Two glowing ends finish the sensor bar at the top of a station robot, so people can spot it over a crowd. They sit 1.31 m above the floor. The bar is a tube of 68 mm outside and 62 mm inside diameter, and a 2.9 mm tapping screw comes through its rear wall 6 mm from the end. Each cap holds a 44 × 30 mm LED board with two holes 34 mm apart, fed by a thin pair of wires from the tube. The light should look even, with no bright dots, and the board must be replaceable. We need 40 a year for use indoors.

Thin nylon lets light through and scatters it, so the cap can be its own lens. I print it from nylon powder in PA12 and dye it pale green; a separate lens would only add a joint.

The cap is 70 mm across and stands out 34 mm. That is 1 mm proud of the tube all round, which hides small errors at the joint. The side wall is 3 mm and the middle of the end 4.5 mm.

Two posts hold the board 15.5 mm behind the end's inner face, so the LEDs' light spreads before it reaches the wall. The board screws on from the open side and can be changed once the cap is off.

A 61.6 mm spigot, 12 mm long, fits the tube with 0.2 mm of play all round. A boss inside it takes the tapping screw, which stays out of sight at the rear.

The caps can't be seen over a crowd. Their tops are 1.31 m + 35 mm, or just under 1.35 m, above the floor, and most standing adults' heads reach 1.5 to 1.9 m. No change to the cap cures that: the robot needs another light, on a mast about 2 m above the floor. As drawn, the caps only show where nobody stands in the way.

CAD program (OpenSCAD, mm):

```openscad
// Bar cap.

$fn = 96;

LAMP_BOARD_HOLES = [[-17, 0], [17, 0]];
BAR_D = 68;
BAR_WALL = 3;
CAP_L = 34;
CAP_SPIGOT = 12;

PILOT = 2.3;
PILOT_DEEP = 9;
CAP_BOARD = 14;

r = BAR_D / 2 + 1;
spigot = BAR_D / 2 - BAR_WALL - 0.2;
rounding = 7;
eps = 0.01;

module boss(d, low, high) {
    translate([0, 0, low]) cylinder(d = d, h = high - low);
}

// along +y, halfway down the spigot
module across() {
    translate([0, 0, -CAP_SPIGOT / 2]) rotate([-90, 0, 0]) children();
}

module outside() {
    polygon(concat(
        [
            [0, -CAP_SPIGOT],
            [spigot - 1, -CAP_SPIGOT],
            [spigot, 1 - CAP_SPIGOT],
            [spigot, 0],
            [r, 0]
        ],
        [for (i = [0:24]) let (a = i * 90 / 24)
            [r - rounding + rounding * cos(a), CAP_L - 2 - rounding + rounding * sin(a)]],
        [
            [r - 8, CAP_L - 2],
            [r - 10, CAP_L],
            [0, CAP_L]
        ]
    ));
}

module cavity() {
    polygon([
        [0, -CAP_SPIGOT - eps],
        [spigot - 2.5, -CAP_SPIGOT - eps],
        [spigot - 2.5, 2],
        [r - 3, 6],
        [r - 3, CAP_L - 9],
        [r - 7.5, CAP_L - 4.5],
        [0, CAP_L - 4.5]
    ]);
}

difference() {
    union() {
        rotate_extrude() difference() {
            outside();
            cavity();
        }
        for (p = LAMP_BOARD_HOLES) translate(p) boss(7, CAP_BOARD, CAP_L - 4);
        across() boss(7, spigot - 8, spigot - 1);
    }
    for (p = LAMP_BOARD_HOLES) translate(p) boss(PILOT, CAP_BOARD - eps, CAP_BOARD + PILOT_DEEP);
    across() boss(PILOT, spigot - 8 - eps, spigot + eps);
}
```
